- Six sockets sit in the body of a 230 V, 32 A charging coupler. This part stops them from being pushed out backward when the charger's pins enter, with about 25 N in all (estimated).
- Depths are measured from the coupler's face, angles as seen from the front.
- The body ends at 38 mm. Three power sockets, at 90°, 210° and 330° on a 12.8 mm circle, have 5.6 mm shoulders at 38 mm and 4.8 mm tails behind.
- Three signal sockets, at 30°, 150° and 270° on a 14.6 mm circle, have 3.5 mm shoulders at 34 mm, inside bores of 3.8 mm, and 2 mm tails to 45 mm.
- A sleeve screwed over the body has a 20.8 mm bore and a ledge at 40.2 mm, open to 19.2 mm.
- It goes onto the cores before the sockets are crimped. Potting fills the space behind.
- Tails must stay insulated from one another, also if the potting comes loose. Contacts run hot.
- Quantity: 20,000 a year.

With the sleeve's ledge behind it, the holder needs no fastening of its own. It is a disc 20.4 mm across and 2 mm thick, which overlaps the ledge by 0.6 mm all round and has 0.2 mm of play.

The power sockets' shoulders rest on the disc itself, round holes of 5.1 mm. The signal sockets end 4 mm further forward, so three tubes reach into their bores to back them. As the cores are threaded through first, all the holes can be closed.

Behind the disc, three ribs 3 mm high part the power tails. These stand 11.1 − 4.8 = 6.3 mm apart, and the way over a rib adds 2 × 3 mm, for about 12 mm along the rear surface. The ribs run into 3 mm high tubes round the signal tails, which lengthen the path from power to signal as well.

Glass-filled, flame-retardant PA6 suits the hot contacts. The part is injection moulded, with the pins for its holes in the rear half of the mould.

The part in CadQuery (millimetres):

```python
"""Contact holder. The origin is the middle of the disc's front face, 38 mm behind the coupler's face; z points forward, to that face."""

import math
import cadquery as cq

DRAFT = 0.6
SOCKET_CIRCLE = 6.4
SIGNAL_CIRCLE = 7.3
HOLDER_R = 10.2
HOLDER_T = 2
HOLDER_TUBE = 4
POWER_SOCKET_TAIL = 4.8
SIGNAL_SOCKET_LAND = 3.5
SIGNAL_SOCKET_TAIL = 2
SOCKETS = [(SOCKET_CIRCLE * math.cos(a), SOCKET_CIRCLE * math.sin(a)) for a in map(math.radians, (90, 210, 330))]  # PE, L1, N
SIGNALS = [(SIGNAL_CIRCLE * math.cos(a), SIGNAL_CIRCLE * math.sin(a)) for a in map(math.radians, (30, 150, 270))]  # CP, NTC, ID


def slope(length, angle=DRAFT):
    return length * math.tan(math.radians(angle))


def peg(places, d, root, tip, angle=DRAFT):
    """Drafted round bosses, or the pins that form holes: d across at z = root, narrowing to z = tip."""
    length = abs(tip - root)
    cone = cq.Solid.makeCone(d / 2, d / 2 - slope(length, angle), length, cq.Vector(0, 0, root), cq.Vector(0, 0, tip - root))
    return cq.Workplane("XY").pushPoints(places).eachpoint(lambda loc: cone.moved(loc))


holder = cq.Workplane("XY").circle(HOLDER_R).extrude(-HOLDER_T)

# Tubes round the signal tails and barriers between the power tails lengthen the creepage
holder = holder.union(peg(SIGNALS, SIGNAL_SOCKET_LAND + 0.25, 0, HOLDER_TUBE))
holder = holder.union(peg(SIGNALS, SIGNAL_SOCKET_LAND + 0.5, -HOLDER_T, -HOLDER_T - HOLDER_TUBE + 1))
narrowing = 2 * slope(HOLDER_TUBE - 1)
barrier = (
    cq.Workplane("XY", origin=(2.7, 0, -HOLDER_T))
    .rect(6, 1.2)
    .workplane(offset=1 - HOLDER_TUBE)
    .rect(6 - narrowing, 1.2 - narrowing)
    .loft(ruled=True)
)
for angle in (30, 150, 270):
    holder = holder.union(barrier.rotate((0, 0, 0), (0, 0, 1), angle))

holder = holder.cut(peg(SOCKETS, POWER_SOCKET_TAIL + 0.3, -HOLDER_T, 0))
holder = holder.cut(peg(SIGNALS, SIGNAL_SOCKET_TAIL + 0.35, 1 - HOLDER_T - HOLDER_TUBE, HOLDER_TUBE, 0.5))

result = holder
```
